The control box of a home wrist trainer needs a wipeable face, 5,000 a year, that covers its keys and lights. It lies in a recess of the lid, 121.6 x 140.6 mm, 0.5 mm deep, with corners of about 19 mm. From the recess's centre, five push switches stand at (−40, 51), (−40, 30), (−40, 9), (−21.5, 40.5) and (−21.5, 19.5). Each stands in a 12 mm hole with its top 0.8 mm above the recess floor, and needs 1.6 N over 0.25 mm. Nineteen light windows, for two digits, four bars and a run light, lie level with the floor along x 33.5 and at (22.5, −21). Unlit windows should look dark.

One closed film keeps damp cloths away from the switches, so I use a dark polyester (PET) sheet, 0.3 mm thick, that lights shine through only when lit. It measures 121 x 140 mm, which leaves 0.3 mm all round, and its edge lies below the recess's rim, where a fingernail can't lift it. Acrylic transfer tape, 0.05 mm thick and cut out round the keys and lights, sticks it to the recess floor and keeps damp from creeping under its edge. The program leaves the tape out.

The keys are domes embossed hot into the film, 14 mm across and 0.9 mm high. Inside, each dome clears its switch by 0.1 mm as drawn and 0.15 mm on its tape, so the switch isn't held down but answers at once. The dome's foot lies 1 mm outside the 12 mm hole, so the flat film around it rests on the lid and only the dome gives. Sloped flanks of 20° and rounded tops let the film draw without tearing. Low fields, 0.4 mm high, mark the lights.

The part in CadQuery (millimetres):

```python
"""Panel. A dead-front film. A finger presses a key's dome down onto its switch, and the lights shine through the fields."""

import cadquery as cq

PANEL_L = 121
PANEL_W = 140
PANEL_R = 18.5
PANEL_T = 0.3
KEY_D, KEY_RISE, KEY_PITCH, FIELD_RISE, EMBOSS_DRAFT = 14, 0.9, 21, 0.4, 20
KEYS = [(-40, 51 - k * KEY_PITCH) for k in range(3)] + [(-21.5, 51 - (k + 0.5) * KEY_PITCH) for k in range(2)]
DIGIT_X, DIGITS_Y, DIGIT_H, DIGIT_W, SEGMENT_L, SEGMENT_W = 33.5, (57, 35), 22, 12, 7, 2.4
BARS_Y, BAR_L, BAR_W, RUN_LIGHT = (-38, -45, -52, -59), 10, 4, (22.5, -21)
SEGMENTS = [(DIGIT_X + a * DIGIT_H / 4, y + b * DIGIT_W / 2, 0 if b else 90, SEGMENT_L, SEGMENT_W)
            for y in DIGITS_Y for a, b in ((2, 0), (1, -1), (-1, -1), (-2, 0), (-1, 1), (1, 1), (0, 0))]
LIGHTS = SEGMENTS + [(DIGIT_X, y, 0, BAR_L, BAR_W) for y in BARS_Y] + [(*RUN_LIGHT, 90, BAR_L, SEGMENT_W)]


def light_windows(grow=0):
    sketch = cq.Sketch()
    for x, y, turn, length, width in LIGHTS:
        sketch = sketch.push([(x, y)]).rect(length + 2 * grow, width + 2 * grow, angle=turn).reset()
    return sketch.vertices().fillet(1 + grow).reset()


def embosses(z, inset=0):
    """The five pillow keys and the display's fields, as they stand on the film at z."""
    plane = cq.Workplane("XY", origin=(0, 0, z))
    keys = (
        plane.pushPoints(KEYS)
        .circle(KEY_D / 2 - inset)
        .extrude(KEY_RISE, taper=EMBOSS_DRAFT)
        .faces(">Z")
        .edges()
        .fillet(1 - inset)
    )
    fields = (
        cq.Workplane("XY", origin=(0, 0, z))
        .placeSketch(light_windows(0.2 - inset))
        .extrude(FIELD_RISE, taper=EMBOSS_DRAFT)
    )
    return keys.union(fields)


panel = (
    cq.Workplane("XY")
    .rect(PANEL_L, PANEL_W)
    .extrude(PANEL_T)
    .edges("|Z")
    .fillet(PANEL_R)
    .union(embosses(PANEL_T))
    .cut(embosses(0, PANEL_T / 2))
)

result = panel
```
